A drone's foam elevon is 136 mm long, reaches 16.4 mm behind its hinge axis, and tapers from 3.6 mm thick to about 1 mm; it is driven at its inner end only, and under 6 mN m of air load its tip should lag by no more than 3 degrees. Design the covering that stiffens its two flat faces for almost no mass, 400 pieces a year. The ends run parallel to the aircraft's centreline, 10.5 degrees off square to the hinge, which sweeps back toward the tip; the inner end meets the hinge axis 5.9 mm from the fuselage. At the inner end a raised land, 2 mm wide and 6 mm long, stands through the face, centred 9.7 mm along the hinge from the fuselage and 8.4 mm behind the axis, and a fork slides onto it from inboard.

Twist is the problem. Bare foam with a shear modulus near 5 MPa would turn by tens of degrees at the tip. A thin, stiff sheet on each face puts the material where it resists twist best, so I use glass-cloth phenolic laminate of 0.05 mm, bonded on. Only foam joins the two sheets at the nose and the trailing edge, and its give in shear costs more than half the stiffness of a closed box. With shear moduli of 3 GPa in the sheets and 5 MPa in the foam, I estimate a torsional stiffness of about 0.01 N m². Then 6 mN m spread along the span turns the tip by 0.006 × 0.136 / (2 × 0.01) = 0.041 rad, or about 2.3 degrees. That meets the 3 degrees with little to spare, and is still to be tested.

- The sheet is flat and starts at the hinge axis, so it needs no bending round the nose. It ends 0.1 mm short of the trailing edge.
- A slot open to the inner end clears the land by 0.3 mm, so the fork can slide on without lifting the sheet's edge.
- The trailing corners are rounded by 1.5 mm.
- Laser cutting gives the outline without a die. The same blank fits both faces of one elevon and, turned over, those of the other, so all four are one part.

CAD program (FreeCAD, mm):

```python
"""Elevon skin. With one on each face, 6 N mm spread along the elevon twists it by about 2.3 degrees.

The origin lies on the hinge axis at the fuselage. u runs outboard along the axis (x), and v aft of it (-y).
"""

import math
import FreeCAD as App
import Part
from FreeCAD import Vector

FIT = 0.3  # gap on each side of the land
SPAN, FIN, SKIN = 320, 1.5, 0.05  # skins of glass laminate
TIP_X = SPAN / 2 - FIN - 2 * SKIN
HINGE_SWEEP = 10.5
ELEVON_TAIL = 16.4
ELEVON_ROOT_X = 23.5
ELEVON_TIP_X = TIP_X - 0.7
ELEVON_CORNER = 1.5
SHOULDER_X = 17.7
LAND = (2, 6, 4)
LAND_AT = (9.7, 8.4)


def sin(angle):
    return math.sin(math.radians(angle))


def cos(angle):
    return math.cos(math.radians(angle))


def along_hinge(x, v):
    """The u at which a line parallel to the centreline passes v."""
    return (x - SHOULDER_X + v * sin(HINGE_SWEEP)) / cos(HINGE_SWEEP)


def elevon_outline(span, ahead, tail):
    """Between two distances from the centreline; the elevon's own trailing corners are round."""
    ends = ((span[0], -ahead), (span[0], tail), (span[1], tail), (span[1], -ahead))
    points = [Vector(along_hinge(x, v), -v, 0) for x, v in ends]
    outline = Part.Face(Part.makePolygon(points + points[:1])).extrude(Vector(0, 0, SKIN))
    corners = [e for e in outline.Edges if e.BoundBox.YMax < -tail + 0.01 and e.Length < 2 * SKIN]
    return outline.makeFillet(ELEVON_CORNER, corners)


skin = elevon_outline((ELEVON_ROOT_X, ELEVON_TIP_X), 0, ELEVON_TAIL - 0.1)

# clears the root's land
length, width = 2 * (LAND_AT[0] + FIT) + LAND[0], LAND[1] + 2 * FIT
slot = Part.makeBox(length, width, SKIN + 2, Vector(-length / 2, -LAND_AT[1] - width / 2, -1))
upright = [e for e in slot.Edges if abs(e.CenterOfMass.z - SKIN / 2) < 0.01]
slot = slot.makeFillet(LAND[0] / 2 + FIT, upright)

result = skin.cut(slot)
Part.show(result)
```
